A microplate robot has a fixed nest in the middle of its turning tower, where it sets plates down. The nest needs a support that stands on the base and stays still while the tower turns. Heights are from the base's floor, on the tower's axis.
- Underside of the nest: 31.5 mm up. The turntable turns 1.5 mm below it, so the nest must not tilt.
- The support passes through a fixed slip ring with a bore of 21 mm, 27.5 mm high.
- The base has two M4 threads, 5.5 mm to either side of the axis. The nest has countersunk holes above them.
- Load: a plate pressed down by hand with 25 N, up to 64 mm off the axis.
- Volume: 200 a year.
- Spilt liquid and 70% alcohol may reach it.

Two long screws can run from the nest through the support into the base, so the part becomes a plain round post with two 4.5 mm holes. Standing off the axis, the screws also keep the nest from turning.

The diameter is 20 mm, which leaves 0.5 mm all round in the slip ring. A 16 mm post would have only 0.25 mm of wall outside each hole; this one has 2.25 mm. The wide foot also resists tipping. About its edge the load's moment is 25 × (64 − 10) = 1,350 N·mm, and over the 10 mm from axis to edge it asks 135 N of clamping from both screws together, little for M4.

The post is turned from 6061-T6 bar, with its ends faced 31.5 mm apart, since they decide how level the nest lies. Anodising protects it from spills.

The model, in build123d:

```python
"""Nest post."""

from build123d import *

RELIEF_Z = 12
POST_D = 20
NEST_Z = 43.5
NEST_SCREWS = [(0, -5.5), (0, 5.5)]
CUT = Mode.SUBTRACT
DOWN = (Align.CENTER, Align.CENTER, Align.MAX)
WAYS = {"+X": (0, 90, 0), "-X": (0, -90, 0), "+Y": (-90, 0, 0), "-Y": (90, 0, 0), "+Z": (0, 0, 0), "-Z": (180, 0, 0)}


def facing(way, level, points):
    """Places on a face that looks that way; points give the other two coordinates."""
    k = "XYZ".index(way[1])
    return [Location((*p[:k], level, *p[k:]), WAYS[way]) for p in points]


def disc(d, zs, mode=Mode.ADD, at=(0, 0)):
    with Locations((*at, sum(zs) / 2)):
        Cylinder(d / 2, abs(zs[1] - zs[0]), mode=mode)


def holes(places, d, depth, bore=None, sink=0):
    """Holes into the face at places; bore: a counterbore's diameter and depth; sink: a countersink's diameter."""
    with Locations(*places):
        Cylinder(d / 2, depth, align=DOWN, mode=CUT)
        if bore:
            Cylinder(bore[0] / 2, bore[1], align=DOWN, mode=CUT)
        if sink:
            Cone(0, sink / 2, sink / 2, align=DOWN, mode=CUT)


with BuildPart() as post:
    disc(POST_D, (0, NEST_Z - RELIEF_Z))
    holes(facing("+Z", NEST_Z - RELIEF_Z, NEST_SCREWS), 4.5, NEST_Z)

result = post.part
```
